This part ends a flexible vacuum hose and seals it to a KF50 port; we need 6,000 a year. Measured from its seal face, it takes a centring ring with lips 52 mm across that reach 2 mm in, and an ISO 2861 clamp that wants a 75 mm face, a 3 mm rim, a 15 degree back and at most 57 mm behind that, and that reaches back 7 mm. The hose's tail is stainless 304 foil, 0.135 mm thick and 50.8 mm across outside; it runs forward to 2.5 mm from the face, where its edge turns outward over a 0.3 mm radius to 51.7 mm across. The hose's first fold stands 15.5 mm behind the face and must stay free. The joint with the foil must be helium tight at 1e-7 mbar, carry a 340 N pull towards the hose and survive baking at 150 °C.

The foil decides the material: stainless 304 welds to it without filler and needs no coating in vacuum. I turn the part from hollow bar, neck first. The seal face, recess and socket are then cut in one chucking, so they run true to each other. A casting could leak through its pores.

The socket is 50.8 mm across, so the foil lies tight on solid metal that backs and cools the weld. Its front edge has the 0.3 mm radius for the foil to turn over, and a 0.5 mm lead-in at the back lets the tail enter. The recess is 52.2 mm across and 2.5 mm deep. That leaves about 0.25 mm of bare floor beside the foil's edge for the weld, and 0.36 mm between foil and ring.

A total length of 14.5 mm supports the tail well past the clamp and stops 1 mm short of the fold. The 57 mm neck leaves a 3.1 mm wall. It meets the clamp taper in a 0.8 mm radius, and exposed edges are broken by 0.2 mm.

The part in CadQuery (millimetres):

```python
"""Flange. The seal face lies on z = 0, the neck points up."""

from math import radians, tan
import cadquery as cq
from cadquery.selectors import NearestToPointSelector

FLANGE_D = 75
RIM = 3
BACK_ANGLE = 15
RECESS_D = 52.2
RECESS_DEPTH = 2.5
NECK_D = 57
NECK_RADIUS = 0.8
FLANGE_LENGTH = 14.5
EDGE_BREAK = 0.2
SOCKET_D = 50.8
LEAD_IN = 0.5
ROLL_RADIUS = 0.3
BACK_HEIGHT = RIM + (FLANGE_D - NECK_D) / 2 * tan(radians(BACK_ANGLE))

section = (
    cq.Sketch()
    .polygon([
        (RECESS_D / 2, 0), (FLANGE_D / 2, 0), (FLANGE_D / 2, RIM),  # seal face and rim
        (NECK_D / 2, BACK_HEIGHT), (NECK_D / 2, FLANGE_LENGTH),  # clamp taper and neck
        (SOCKET_D / 2, FLANGE_LENGTH), (SOCKET_D / 2, RECESS_DEPTH),  # socket
        (RECESS_D / 2, RECESS_DEPTH),  # floor of the recess
        (RECESS_D / 2, 0),
    ])
    .vertices(NearestToPointSelector((NECK_D / 2, BACK_HEIGHT, 0))).fillet(NECK_RADIUS).reset()
    .vertices(NearestToPointSelector((SOCKET_D / 2, RECESS_DEPTH, 0))).fillet(ROLL_RADIUS).reset()
    .vertices(NearestToPointSelector((SOCKET_D / 2, FLANGE_LENGTH, 0))).chamfer(LEAD_IN).reset()
    .vertices(">X").chamfer(EDGE_BREAK).reset()  # both edges of the rim
)
for corner in (RECESS_D / 2, 0, 0), (NECK_D / 2, FLANGE_LENGTH, 0):
    section = section.vertices(NearestToPointSelector(corner)).chamfer(EDGE_BREAK).reset()

result = cq.Workplane("XZ").placeSketch(section).revolve(360, (0, 0, 0), (0, 1, 0))
```
